- Keeps a toy's folding boom from sliding out once it is pushed home. Players push it in and draw it out by hand.
- It hangs on a chain of 1.2 mm wire whose links are 3.4 mm wide inside.
- Datum: the outer face of the near plate, depth inward. Near plate 0 to 6 mm, boom 6.2 to 11.8 mm, far plate 12 to 18 mm.
- Both plates have 2.7 mm holes; the boom has a slot 3.2 mm wide.
- A rubber sleeve with a 2 mm bore sits in the far plate from 12 to 15.5 mm and should grip the pin.
- Load: boom and puppet, 0.25 kg, pull across it with 2.5 N when the toy points down.
- It must not stick out of the far side.
- 200 a year, handled with bare fingers.

A wire bent in one go gives pin, handle and chain eye without any joint. I use 2.2 mm stainless steel: it passes the 2.7 mm holes easily and stretches the 2 mm sleeve by a tenth, which is what holds it. Bare hands won't rust it.

The leg is straight for 16.5 mm. With the bend at the near face, its tip stands 1 mm past the sleeve and 1.5 mm short of the far face. The tip's hold in the far plate's wood is slight, but the near plate and the sleeve carry the 2.5 N. A 0.6 mm chamfer leads it into the rubber.

A bend of 3 mm radius turns into a straight handle of 9 mm. The fingers pull at the bend, in line with the leg, so the pin doesn't cock in its holes. The eye turns 295 degrees at 3.2 mm radius. It is 4.2 mm clear inside, so the chain's wire moves freely. Its chamfered end stops 0.5 mm from the handle, which keeps that wire in. An eye of 284 degrees would leave 1.2 mm, just what the wire needs to slip out, and the pin could drop off its chain. At 0.5 mm the wire can't get in that way either, so the last link is opened to take the eye, and closed again.

CAD program (build123d, mm):

```python
"""Lock pin. The eye lies round the origin, the handle runs along X and the leg along Z.

With the pin home, the near plate's outer face is at Z = 3, and depth runs along +Z.
"""

from build123d import *

LOCK_WIRE = 2.2
LOCK_CHAMFER = 0.6
LOCK_EYE_R, LOCK_EYE_TURN, LOCK_HANDLE, LOCK_BEND_R, LOCK_LEG = 3.2, 295, 9, 3, 16.5  # a hook, drawn out by its bend; its leg bears in both plates, and its eye's gap of 0.5 keeps the chain in

corner = LOCK_HANDLE + LOCK_BEND_R
with BuildPart() as pin:
    with BuildLine() as path:
        leg = Line((corner, -LOCK_EYE_R, LOCK_BEND_R + LOCK_LEG), (corner, -LOCK_EYE_R, LOCK_BEND_R))
        bend = TangentArc(leg @ 1, (LOCK_HANDLE, -LOCK_EYE_R, 0), tangent=leg % 1)
        handle = Line(bend @ 1, (0, -LOCK_EYE_R))
        JernArc(handle @ 1, handle % 1, LOCK_EYE_R, -LOCK_EYE_TURN)
    with BuildSketch(Plane(leg @ 0, z_dir=leg % 0)):
        Circle(LOCK_WIRE / 2)
    sweep(path=path.wire())
    chamfer(pin.faces().filter_by(GeomType.PLANE).edges(), LOCK_CHAMFER)

result = pin.part
```
